Ribs for the constant-chord middle panel of a drone's wing: eight per aircraft, 96 a year. Each holds the two thin skins to shape and passes lift to the spar, about 19 N at 3 g.

Measure aft from the leading edge and up from the flat underside. The lower bonding face is at 1.5 mm, rising to 2 mm near the nose. The upper one is at 21.7 mm (15 aft), 31 (44), 33 (65), 34 (88), 31 (124), 25 (162) and 17 (202). A wet seam tape lines the nose, so stay 15 mm behind the leading edge.

The spar is a 25 mm square tube, centred 65 aft and 14 up. The rear spar's front face is 202.2 aft. Four stringers, 3 mm thick and 9 mm deep, lie under the upper skin at 44, 88, 124 and 162 aft, and stand square to it. Cables cross at 106 to 114 aft, 17 up, and at 165 aft, 8 up.

With 19 N to carry, stiffness and easy location matter more than strength. Laser-cut 3 mm aircraft plywood gives an accurate outline and wide enough edges for glue.

The rib is one piece from nose to rear spar. A notch open at the bottom lets it drop over the spar tube, leaving at least 5 mm of wood above. Two separate halves would each have to be aligned.

Each stringer notch is about 4.6 mm deep, half the stringer's height. Rib and stringer then cross as a half-lap and both finish under the skin.

Three rounded windows save weight. The middle one, 42 x 16 mm, and the rear one, 50 x 10 mm, also pass the cables. The notches are 0.18 mm wider than the spar and the stringers. The skins have 0.18 mm of room for glue, and up to 0.36 mm under the front of the upper one, where its inside is rough; the rear spar has 0.09 mm.

CAD program (OpenSCAD, mm):

```openscad
// Centre rib.

$fn = 96;

SKIN = 1.3;
BOND = 0.18;  // bond line
RIB_T = 3;
FRAME_T = 4;
HINGE_Y = 207;  // one straight hinge line along the underside
HINGE_GAP = 0.8;
AFT_ROOT = 73;  // chord behind the hinge line
// section: depth, nose height, angle and thickness of the trailing edge
THICKNESS = 0.127;
NOSE_Z = 8;
WEDGE = 12;
EDGE = 1.7;
REAR_Y = HINGE_Y - HINGE_GAP;  // where the skins end
SPAR_Y = 65;
SPAR = 25;
SPAR_Z = SKIN + BOND + SPAR / 2;
NOSE_CUT = 15;
CENTRE_STRINGERS = [44, 88, 124, 162];
STRINGER_H = 9;
LOOM_Y = 110;  // the cable way through the ribs
STUB_PORT = 165;
CURVE_STEPS = 80;

edge = HINGE_Y + AFT_ROOT;
crest = THICKNESS * edge;
straight = HINGE_Y - 20;

// y, z, length, height
windows = [
    [33, 13.5, 26, 14],
    [LOOM_Y - 3, 15, 42, 16],
    [STUB_PORT - 3, 10.5, 50, 10]
];

// A control polygon moved by depth to the right of its run.
function inset(polygon, depth) =
    let (
        legs = [for (i = [1:len(polygon) - 1])
            (polygon[i] - polygon[i - 1]) / norm(polygon[i] - polygon[i - 1])],
        normals = [for (leg = concat([legs[0]], legs, [legs[len(legs) - 1]])) [leg[1], -leg[0]]]
    )
    [for (i = [0:len(polygon) - 1])
        let (m = normals[i], n = normals[i + 1])
        polygon[i] + (m + n) * (depth / (1 + m * n))];

function wedge(y) = [y, EDGE + (edge - y) * tan(WEDGE)];

// Upper and lower side, depth under the surface: Bezier polygons in (y, z).
function rise(depth) = inset([
    [0, NOSE_Z + BOND / 2],
    [0, 0.55 * NOSE_Z + 0.45 * crest],
    [0.16 * HINGE_Y, crest],
    [0.4 * HINGE_Y, crest]
], depth);

function fall(depth) = inset([
    [0.4 * HINGE_Y, crest],
    [0.55 * HINGE_Y, crest],
    wedge(straight - 0.16 * HINGE_Y),
    wedge(straight)
], depth);

function chin(depth) = inset([
    [0, NOSE_Z - BOND / 2],
    [0, 1],
    [0.05 * HINGE_Y, 0],
    [0.2 * HINGE_Y, 0]
], -depth);

function bezier(p, t) =
    pow(1 - t, 3) * p[0] + 3 * t * pow(1 - t, 2) * p[1]
    + 3 * t * t * (1 - t) * p[2] + pow(t, 3) * p[3];

function curve(p, first = 0) =
    [for (i = [first:CURVE_STEPS]) bezier(p, i / CURVE_STEPS)];

// How high a curve lies at y.
function height(run, y, low = 0, high = 1, steps = 30) =
    let (t = (low + high) / 2, p = bezier(run, t))
    steps == 0 ? p[1]
    : p[0] < y ? height(run, y, t, high, steps - 1)
    : height(run, y, low, t, steps - 1);

// Height of the bond line under the upper skin.
function under_skin(y) =
    height(y <= 0.4 * HINGE_Y ? rise(SKIN + BOND) : fall(SKIN + BOND), y);

// A rib's half of the lap with a stringer, square to the skin.
module stringer_notch(y) {
    translate([y, under_skin(y)])
        rotate(atan(under_skin(y + 0.5) - under_skin(y - 0.5)))
            square([RIB_T + BOND, STRINGER_H + BOND], center = true);
}

// The room for a rib. The bond line is doubled at the upper curve's first
// six corners, where the skin's inside is rough.
module between_skins(rear) {
    depth = SKIN + BOND;
    loose = SKIN + 2 * BOND;
    upper = fall(depth);
    eased = fall(loose);
    lower = chin(depth);
    polygon(concat(
        curve(rise(loose)),
        curve([eased[0], eased[1], upper[2], upper[3]], 1),
        [[rear, wedge(rear)[1] - depth / cos(WEDGE)], [rear, depth]],
        curve([lower[3], lower[2], lower[1], lower[0]])
    ));
}

// The rib bridges the spar tube and ends at the rear spar.
module rib_outline() {
    difference() {
        between_skins(REAR_Y - FRAME_T - BOND / 2);
        translate([NOSE_CUT - 20, -50])
            square([20, 100]);
        translate([SPAR_Y, 0])
            square([SPAR + BOND, 2 * (SPAR_Z + SPAR / 2) + BOND], center = true);
        for (y = CENTRE_STRINGERS)
            stringer_notch(y);
    }
}

module slot(length, high) {
    hull()
        for (side = [-1, 1])
            translate([side * (length - high) / 2, 0])
                circle(d = high);
}

rotate([90, 0, 90])
    linear_extrude(height = RIB_T, center = true)
        difference() {
            rib_outline();
            for (w = windows)
                translate([w[0], w[1]])
                    slot(w[2], w[3]);
        }
```
